Upper deck of a spraying drone's centre frame; a second deck lies 50 mm below. Datum: mid-frame, x left, y aft, in mm; all but the cross members mirrored about x = 0.
- M5 through bolts: arm blocks (44 along the arm by 70), 28 by 54 patterns centred at (101.3, -195), arm 39° forward of x, and (123.6, -8), 52° aft; side beams, x 97.5, y 40, 120, 158, 244, 266; legs (128.2, -124) and (128.2, -156).
- Cross members, M5: x -62, 0, 62 at y -267.5, 135, 267.5.
- M4 screws: (78, -112), (82, 90), (62, -296). M3 board screws: (56, -108), (0, -58), (0, -158), (45, -187), (45, -237). 3 mm pins: (55.5, 135).
- Passing through: tank collar 143 by 129 at y 48; battery bay 172 by 112 at y 201.
- Underneath, from y -256 to -24, and to -11 at its rear corners (x 88), a wall with a gasket against the deck shuts in the electronics. The deck is their roof and must keep water out.
- Each arm loads it in its plane with up to 3.2 kN.
- The full tank's cradle stands on it with 200 N, 380 N at full thrust.
- Pesticide, daily hosing. 4,000 a year.

Nearly all the load lies in the plane of the deck, so a flat sheet does the job and needs no ribs. I take 2.5 mm 6061-T6. An arm's 3.2 kN spreads over four M5 bolts, 800 N each, and 800 / (5 × 2.5) gives 64 MPa of bearing pressure, which leaves a good margin. The tank bends the sheet only a little: even with all 380 N on the part ahead of the collar, 240 mm wide and 240 mm between its supports, 380 × 240 / 8 = 11,400 N mm over 240 × 2.5² / 6 = 250 mm³ gives 46 MPa, against a yield strength of 240.

Laser cutting makes outline, openings and all holes in one pass, so the bolt patterns stay true to each other. The edge runs out to cover the arm blocks and the legs' bolts. The two large openings are 144 by 130 for the tank collar and 176 by 116 for the battery bay. Beside the bay 17 mm of plate remains, enough to cover the side beam. Corners have a radius of 6 mm to keep stress down.

M5 holes are 5.5 mm. The M4 and M3 places get holes for pressed-in threads, because 2.5 mm of sheet holds too few turns. Ten of these threads, the M4 pair at y -112 and all eight M3, lead into the electronics' room and are open right through, so left bare they would let water creep down to the boards. I seal them all with neutral-cure silicone: the two M4 screws go in with it on their threads, and each M3 thread gets a drop over its upper end once the boards are screwed on. Whoever takes out one of these ten screws later must seal its thread afresh. The edges are broken and the plate is anodised against the chemicals.

CAD program (build123d, mm):

```python
"""Top plate."""

import math
from build123d import *

def tan(angle):
    return math.tan(math.radians(angle))


def polar(radius, angle):
    return radius * math.cos(math.radians(angle)), radius * math.sin(math.radians(angle))


def both_x(points):
    """The points, then their mirror images across x = 0 in the reverse order."""
    return [*points, *((-p[0], *p[1:]) for p in reversed(points) if p[0])]


def both_y(points):
    return [*points, *((p[0], -p[1], *p[2:]) for p in reversed(points) if p[1])]


def corners(x, y, centre=(0, 0)):
    return [(centre[0] + a * x, centre[1] + b * y) for a, b in ((1, 1), (-1, 1), (-1, -1), (1, -1))]


ROTOR_XY = 594  # rotor centres, each way from the middle
ARM_Z = 280  # arm axes over the floor
FRONT_SWEEP, REAR_SWEEP = 39, 52  # arms against the x axis
CLINCH = {3: (4.2, 6.3, 1.5), 4: (5.4, 7.9, 2)}  # clinch nuts: hole, body, height
CLEAR = {2.5: 2.9, 3: 3.4, 4: 4.5, 5: 5.5, 6: 6.6}  # clearance holes, ISO 273
PLATE_T, BEAM_W, BEAM_H, PLATE_CORNER = 2.5, 15, 50, 6
DECK_Z = ARM_Z + BEAM_H / 2 + PLATE_T
FRAME_HALF = 105
FRAME_REAR = 275
BEAM_X = FRAME_HALF - BEAM_W / 2
CROSS_Y = (-267.5, 135, FRAME_REAR - BEAM_W / 2)
CROSS_BOLTS = (-62, 0, 62)
BEAM_BOLTS, BAY_BOLTS = (40, 120, 266), (158, 244)
FRONT_ARM_L, REAR_ARM_L = 630, 760
ROOT_BLOCK = (44, 35)
ROOT_PEG = 22
ROOT_BOLTS = corners(14, 27, (ROOT_PEG, 0))
PLATE_WAIST, PLATE_REAR = [(150, -168), (150, -112), (137, -100), (137, -48)], [(FRAME_HALF, 40), (FRAME_HALF, FRAME_REAR)]
TOP_FRONT, BOTTOM_FRONT = [(78, -305), (92, -276)], [(60, -400), (60, -290), (92, -276)]
TOP_WINDOWS = [corners(72, 65, (0, 48)), corners(44, 9, (0, -288))]
BOTTOM_WINDOWS = [corners(69, 64, (0, 48)), corners(38, 15, (0, -296))]
POWER_AT = (0, -108)
POWER_SCREWS = [(56, 0), (0, 50), (-56, 0), (0, -50)]
HULL_SCREWS = both_x([(66, -228), (129, -88)])
HATCH, HATCH_SCREWS = ((48, 61), (0, -157)), both_x([(59, y) for y in (-194, -154, -114)])  # half sizes and middle of the opening
BUSHINGS = {"lead": (3.8, 12), "hose": (7.9, 12), "power": (11.5, 16), "blind": (0, 36)}  # sealing grommets: bore, hole
KEEL_WAYS = {"plus": ("power", (10, -72)), "minus": ("power", (-10, -72)), "bus": ("lead", (-36, -40)), "gauge": ("lead", (36, -40)), "terrain": ("lead", (0, -242)),
             **{f"pump {n}": ("lead", (x, -242)) for n, x in enumerate((36, 18, -18, -36), 1)},
             **{f"plug {n}": ("blind", at) for n, at in enumerate(both_x([(58, -61)]), 2)},  # a finger's way to the rear arms' plugs
             **{f"hose {n}": ("hose", at) for n, at in enumerate(both_x([(94, -82), (68, -98)]), 1)}}  # through the bottom plate
SKID_X = 232
SKID_LEAN = 21
SKID_PATH = [(378, 0), (-275, 0), (-370, 126), (-286, 231), (-113, 231)]  # y, and height along the leaning plane
SOCKET_X = SKID_X - polar(SKID_PATH[-1][1], SKID_LEAN)[1]
SOCKET_Y = -140
SOCKET_BOLTS = both_y([(-21, 16)])
CRADLE_FEET = both_x([(78, -112), (82, 90)])
SADDLE_X = (-62, -26)
POST_L = 92.5
POSTS = both_x([(75, -160), (80, 15)])
BATTERY_AT = (0, 201)
BATTERY_HALF = (84, 54)
STOP_AT = (-6.5, 0)
STOP_PIN = (3, 8)
TRAY_SCREWS = [(62, -296), (-62, -296)]
TERRAIN_AT = (0, -342)
TERRAIN_SCREWS = [(24, 0), (-24, 0)]
SPRAY_AT = (0, -212)
SPRAY_SCREWS = corners(45, 25)
UP = (Align.CENTER, Align.CENTER, Align.MIN)


def outline(points, radius=0, inset=0, on=Plane.XY):
    """A polygon, moved in by inset, with rounded corners."""
    area = sum(a[0] * b[1] - a[1] * b[0] for a, b in zip(points, [*points[1:], points[0]]))
    ring = [Vector(*p) for p in (points if area > 0 else points[::-1])]
    inward = [(b - a).normalized().rotate(Axis.Z, 90) for a, b in zip(ring, ring[1:] + ring[:1])]
    moved = [p + (m + n) * (inset / (1 + m.dot(n))) for p, m, n in zip(ring, inward[-1:] + inward[:-1], inward)]
    with BuildSketch(on) as sketch:
        Polygon(*[(p.X, p.Y) for p in moved], align=None)
        if radius > 0:
            fillet(sketch.vertices(), radius)
    return sketch.sketch


def prism(points, start, end, radius=0, draft=0, inset=0, on=Plane.XY, mode=Mode.ADD):
    """Feature: a polygon drawn from one level to another, narrowing by its draft."""
    first = outline(points, radius, inset, on.offset(start))
    if not draft:
        return extrude(first, amount=end - start, dir=on.z_dir, mode=mode)
    lean = abs(end - start) * tan(draft)
    last = outline(points, max(radius - lean, 0.4) if radius else 0, inset + lean, on.offset(end))
    return loft([first.face(), last.face()], ruled=True, mode=mode)


def rounds(places, d, start, end, draft=0, on=Plane.XY, mode=Mode.ADD):
    """Feature: round bosses of diameter d at start, narrowing toward end by their draft."""
    height, turn = abs(end - start), (0 if end > start else 180, 0, 0)
    with Locations(*[on.location * Location((x, y, start), turn) for x, y in places]):
        if draft:
            Cone(d / 2, d / 2 - height * tan(draft), height, align=UP, mode=mode)
        else:
            Cylinder(d / 2, height, align=UP, mode=mode)


def holes(places, d, start, end, draft=0, on=Plane.XY):
    rounds(places, d, start, end, draft, on, Mode.SUBTRACT)


def arm_places():
    """The four pods' frames: front left, rear left, rear right, front right."""
    turns = (-FRONT_SWEEP, REAR_SWEEP, 180 - REAR_SWEEP, 180 + FRONT_SWEEP)
    return [Location((x * ROTOR_XY, y * ROTOR_XY, ARM_Z), (0, 0, turn)) for (x, y), turn in zip(((1, -1), (1, 1), (-1, 1), (-1, -1)), turns)]


def root_places():
    """The frames at the inner ends of the arm tubes."""
    return [pod * Pos(SADDLE_X[1] - length, 0) for pod, length in zip(arm_places(), (FRONT_ARM_L, REAR_ARM_L, REAR_ARM_L, FRONT_ARM_L))]


def point(place, *at):
    return [round(v, 3) for v in (place * Pos(*at)).position]


def frame_bolts():
    """Plan places of the bolts through both plates: root clamps, side beams, cross members, battery bay, leg sockets."""
    return {"root": [point(root, *p)[:2] for root in root_places() for p in ROOT_BOLTS],
            "beam": both_x([(BEAM_X, y) for y in BEAM_BOLTS]),
            "cross": [(x, y) for y in CROSS_Y for x in CROSS_BOLTS],
            "bay": both_x([(BEAM_X, y) for y in BAY_BOLTS]),
            "leg": both_x(shifted(SOCKET_BOLTS, (SOCKET_X, SOCKET_Y)))}


def latch_places():
    """The tops of the latches' posts, which stand on the middle cross member's outer bolts."""
    return {f"{load} latch": Location((x, CROSS_Y[1], DECK_Z + POST_L), (0, 0, turn)) for load, x, turn in (("battery", CROSS_BOLTS[2], 0), ("tank", CROSS_BOLTS[0], 180))}


def shifted(places, by):
    return [(x + by[0], y + by[1]) for x, y in places]


def opening(half, at):
    return corners(*half, at)


def plate_layout(top):
    """Outline, windows and holes by diameter of the top or the bottom plate; it ends with the root clamps' blocks."""
    through = [p for places in frame_bolts().values() for p in places]
    bay = corners(BATTERY_HALF[0] + 4, BATTERY_HALF[1] + 4, BATTERY_AT)
    front, rear = ([point(root, ROOT_BLOCK[0] - 1, side * ROOT_BLOCK[1])[:2] for side in (-1, 1)] for root in root_places()[:2])
    flank = [*front, *PLATE_WAIST, *rear, *PLATE_REAR]
    if top:
        dowels = [point(post, *STOP_AT)[:2] for post in latch_places().values()]
        boards = shifted(POWER_SCREWS, POWER_AT) + shifted(SPRAY_SCREWS, SPRAY_AT)  # these threads and the cradle's front two are sealed with silicone
        return both_x(TOP_FRONT + flank), [bay, *TOP_WINDOWS], [(CLEAR[5], through), (STOP_PIN[0] + 0.1, dowels), (CLINCH[4][0], CRADLE_FEET + TRAY_SCREWS), (CLINCH[3][0], boards)]
    ways = [(hole, [at for its, at in KEEL_WAYS.values() if its == kind]) for kind, (_, hole) in BUSHINGS.items()]
    drilled = [(CLEAR[5], through + POSTS), (CLINCH[3][0], HATCH_SCREWS), (CLEAR[3], shifted(TERRAIN_SCREWS, TERRAIN_AT) + HULL_SCREWS), *ways]
    return both_x(BOTTOM_FRONT + flank), [bay, opening(*HATCH), *BOTTOM_WINDOWS], drilled


def flat_plate(plan, windows, drilled):
    with BuildPart() as part:
        prism(plan, 0, PLATE_T, PLATE_CORNER)
        for window in windows:
            prism(window, 0, PLATE_T, PLATE_CORNER, mode=Mode.SUBTRACT)
        for d, places in drilled:
            holes(places, d, 0, PLATE_T)
    return part.part


result = flat_plate(*plate_layout(True))
```
